This pod carries one drone motor and folds 90° toward +x. Origin: middle of the hinge line; y along it, z up the motor.

- Motor: can 7.0 × 20, rear at z −2.3, held without screws. Two 0.6 leads leave toward +x; their plug needs a 1.8 slot.
- Hinge cheeks: inner faces y ±5.7. Pins: 1.06 over the knurl, 1.8 deep.
- Upright stops: faces at x 1.7, beyond y ±3.9, z −4.7 to −3.3; beyond y ±4.75, up to z −2.15.
- Folded: the bare can rests on a saddle at z 15.0 to 16.1. A hook at y −5.15 and beyond, z 11.9 to 13.0, holds the pod down, its face at x −0.8. A guard wall stands at y 4.7.
- Spring: wire 0.3, bore 3.7, 1.5 long, on the +y side. Its legs press down at z −2.15, one on the pod, out to x −2.2, the other on the +y stop, out to x 3.2.
- Rubber foot: stem 1.4, at x 0.8.

Loads: landing 2.2 N, spring 5.1 N mm. Walls under 0.9 don't fill. 400,000 a year.

An octagonal ABS sleeve, 9.1 mm across flats, surrounds the motor. Its drafted bore leaves 0.91 mm of wall at the top, just enough to fill.

The can presses into a straight 6.96 mm seat and four crush ribs at 6.91 mm. Above z 13.7 only the outer facets continue, to z 17.8. The inner side stays open, so the bare can reaches the saddle.

The foot widens to y ±5.6, which leaves 0.1 mm to each cheek and gives the pins 2.1 mm of plastic. Its square shoulders at x 1.7 meet the stops, and its heel is cut away to swing clear. An arbor of 3.3 mm carries the spring. Just above and below it the wall is only 0.5 mm; its filling is to be tested.

A lug 1.2 mm thick reaches to y −5.95 and z 12.6, 0.8 and 0.7 mm under the hook.

The plug drops through bore and slot, and a ridge under the motor pinches the leads. The mould needs two slides, for bore and slot.

The part in build123d (millimetres):

```python
"""Pod A."""

import functools
import math
from build123d import *

DRAFT = 0.7
LEAST_DRAFT = 0.53
LAP = 0.3  # by which a cut runs past, or a rib into, a face
LEDGE_V = 3.9
STOP_U = 1.7
PIN_GRIP = 0.985
POD_AF, POD_TOP, POD_LOW, POD_STEP_U = 9.1, 17.8, 13.7, -1.3
FOOT_V, FOOT_BACK = 5.6, -1.7
FOOT_Z, FOOT_SLOPE, FOOT_HEEL = (-4.7, 1.8), 1.0, (2.2, 2.2)
LUG_Z, LUG_V, LUG_T = (10.3, 12.6), 5.95, 1.2
MOTOR_Z, SEAT_L, SEAT_FIT, CRUSH_R, CRUSH_FIT = -2.3, 3.0, 0.04, 0.3, 0.09
WELL_D, FOOT_FLOOR = 6.2, 1.05  # room for the leads
WINDOW_U, WINDOW_W, WINDOW_TOP = 2.5, 1.8, 2.3
PINCH_U, PINCH = 1.8, 0.05  # the motor's cap squeezes the leads on a ridge before the slot
ARBOR_D, ARBOR_V = 3.3, 4.0
PAD_U = 0.8
STEM_D = 1.4
COIL_WIRE = 0.3
COIL_R = 2.0
COIL_PARK = 0.3  # until the pod is fitted, the leg meant for the upright stop lies this much lower, on the pod's foot, and the spring stays wound
MOTOR_D = 7.0
MOTOR_LEAD_D = 0.6
BASE = (Align.CENTER, Align.CENTER, Align.MIN)


def tan(degrees):
    return math.tan(math.radians(degrees))


def inset(points, by):
    """An anticlockwise outline of corners (x, y, radius), moved inward."""
    moved = []
    for before, here, after in zip([points[-1], *points], points, [*points[1:], points[0]]):
        a, b = (Vector(q[0] - p[0], q[1] - p[1]).normalized() for p, q in ((before, here), (here, after)))
        shift = Vector(-a.Y - b.Y, a.X + b.X) * (by / (1 + a.dot(b)))
        radius = here[2] - math.copysign(by, a.cross(b).Z) if here[2:] and here[2] else 0
        moved.append((here[0] + shift.X, here[1] + shift.Y, radius if radius > 0.15 else 0))
    return moved


def outline(points):
    """The face inside corners (x, y) or (x, y, radius)."""
    with BuildSketch(mode=Mode.PRIVATE) as sketch:
        Polygon(*[p[:2] for p in points], align=None)
        for x, y, radius in (p for p in points if p[2:] and p[2]):
            fillet(sketch.vertices().sort_by_distance((x, y))[0], radius)
    return sketch.face()


def prism(points, z0, z1, lean=DRAFT):
    """An outline drawn from z0 to z1; it narrows on the way by lean degrees."""
    solid = Solid.extrude(Pos(Z=z0) * outline(points), (0, 0, z1 - z0))
    sides = [f for f in solid.faces() if abs(f.normal_at().Z) < 0.5]
    return solid.draft(sides, Plane((0, 0, z0), z_dir=(0, 0, z1 - z0)), lean) if lean else solid


def block(xs, ys, z0, z1, lean=DRAFT):
    (x0, x1), (y0, y1) = sorted(xs), sorted(ys)
    return prism([(x0, y0), (x1, y0), (x1, y1), (x0, y1)], z0, z1, lean)


def side_prism(points, y0, y1):
    """A profile in x and z, drawn from y0 to y1."""
    return Solid.extrude(Plane.XZ.offset(-y0) * outline(points), (0, y1 - y0, 0))


def both_sides(*solids):
    return [*solids, *(s.mirror(Plane.XZ) for s in solids)]


def octagon(u, v, cut):
    return [(u, cut - v), (u, v - cut), (u - cut, v), (cut - u, v), (-u, v - cut), (-u, cut - v), (cut - u, -v), (u - cut, -v)]


def drafted_side(points, reach):
    """A profile in x and z, drawn to both sides with draft."""
    half = Rot(X=90) * prism(points, 0, reach)
    return half + half.mirror(Plane.XZ)


def foot_side(wall=0.0):
    """The foot seen along the hinge: its heel is cut away, so that it swings clear."""
    bottom, (heel_u, heel_z), wide = FOOT_Z[0], FOOT_HEEL, POD_AF / 2 + 1
    return inset([(-wide, bottom), (POD_AF / 2 - heel_u, bottom), (wide, bottom + heel_z * (heel_u + 1) / heel_u), (wide, POD_TOP + 1), (-wide, POD_TOP + 1)], wall)


def pod_bore():
    """Well for the leads, a straight seat that grips the can, and a drafted bore above it, with four straight crush ribs that have a lead-in."""
    seat, top = MOTOR_Z + SEAT_L, POD_TOP + 3
    rib = turned((0, MOTOR_Z), (CRUSH_R, MOTOR_Z), (CRUSH_R, POD_LOW - 1.5), (CRUSH_R / 3, POD_LOW - 0.5), (0, POD_LOW - 0.5))
    with BuildPart(mode=Mode.PRIVATE) as bore:
        with Locations((0, 0, FOOT_Z[0])):
            Cylinder(WELL_D / 2, MOTOR_Z - FOOT_Z[0], align=BASE)
        add(side_prism(foot_side(FOOT_FLOOR), -FOOT_V, FOOT_V), mode=Mode.INTERSECT)
        add(block((PINCH_U, WELL_D), (-WELL_D, WELL_D), FOOT_Z[0], MOTOR_Z - MOTOR_LEAD_D + PINCH, 0), mode=Mode.SUBTRACT)
        add(turned((0, MOTOR_Z), ((MOTOR_D - SEAT_FIT) / 2, MOTOR_Z), ((MOTOR_D - SEAT_FIT) / 2, seat),
                   ((MOTOR_D - SEAT_FIT) / 2 + (top - seat) * tan(LEAST_DRAFT), top), (0, top)))
        with PolarLocations((MOTOR_D - CRUSH_FIT) / 2 + CRUSH_R, 4, 45):
            add(rib, mode=Mode.SUBTRACT)
        with Locations((PAD_U, 0, FOOT_Z[0] - LAP)):
            Cylinder(STEM_D / 2, FOOT_FLOOR + 2 * LAP, align=BASE)
    return bore.part


def pod_window(reach=POD_AF):
    """The slot that the leads leave by."""
    return side_prism([(WINDOW_U, FOOT_Z[0] - 1), (reach, FOOT_Z[0] - 1), (reach, WINDOW_TOP), (WINDOW_U, WINDOW_TOP)], -WINDOW_W / 2, WINDOW_W / 2)


@functools.cache
def make_pod_a():
    """Origin on the hinge line; it folds toward +x, and its lug is on the body's side, -y."""
    half, wide, reach = POD_AF / 2, POD_AF / 2 + 1, COIL_R + COIL_WIRE / 2
    facet, bottom = half * tan(22.5), FOOT_Z[0] - 1
    sleeve_side = [(-wide, bottom), (wide, bottom), (wide, POD_LOW), (POD_STEP_U, POD_LOW), (POD_STEP_U, POD_TOP), (-wide, POD_TOP)]

    def hip(v, back, z):
        return Wire.make_polygon([(u, way * y, z) for way in (1, -1) for u, y in ((-half, v - half - back), (back, v), (STOP_U, v))[::way]])

    with BuildPart() as pod:
        add(prism(octagon(half, half, half - facet), bottom, POD_TOP + 1, 0) & drafted_side(sleeve_side, wide))
        # The foot spreads to the cheeks, and slopes back into the sleeve.
        add(Solid.make_loft([hip(FOOT_V, FOOT_BACK, bottom), hip(FOOT_V, FOOT_BACK, FOOT_Z[1]), hip(half, -facet, FOOT_Z[1] + FOOT_SLOPE)], ruled=True))
        add(drafted_side(foot_side(), FOOT_V + 1), mode=Mode.INTERSECT)
        add(block((-LUG_T / 2, LUG_T / 2), (-LUG_V, LAP - half), *LUG_Z, 0))
        # Shoulders that meet the upright stop
        add(both_sides(block((STOP_U, wide), (LEDGE_V - 0.2, wide), bottom, MOTOR_Z, 0)), mode=Mode.SUBTRACT)
        # Notch and arbor for the spring: a seat for the pod's leg, and a lower one on which the other leg is parked
        room = reach + COIL_PARK
        add(side_prism([(-room, -reach), (-COIL_R / 2, -reach), (-COIL_R / 2 + COIL_PARK, -room), (wide, -room), (wide, room), (-room + 1, room), (-room, room - 1)], ARBOR_V, wide + 1), mode=Mode.SUBTRACT)
        with BuildSketch(Plane.XZ.offset(-ARBOR_V)):
            Circle(ARBOR_D / 2)
        extrude(amount=ARBOR_V - FOOT_V)
        add([pod_bore(), pod_window()], mode=Mode.SUBTRACT)
        for turn in (90, -90):
            add(Rot(X=turn) * turned((0, 0), (PIN_GRIP / 2, 0), (PIN_GRIP / 2, FOOT_V - 0.1), (PIN_GRIP / 2 + 0.07, FOOT_V), (0, FOOT_V)), mode=Mode.SUBTRACT)
    return pod.part


def turned(*profile):
    """A profile of (radius, z) about the z axis."""
    with BuildPart() as part:
        with BuildSketch(Plane.XZ):
            Polygon(*profile, align=None)
        revolve(axis=Axis.Z)
    return part.part


result = make_pod_a()
```
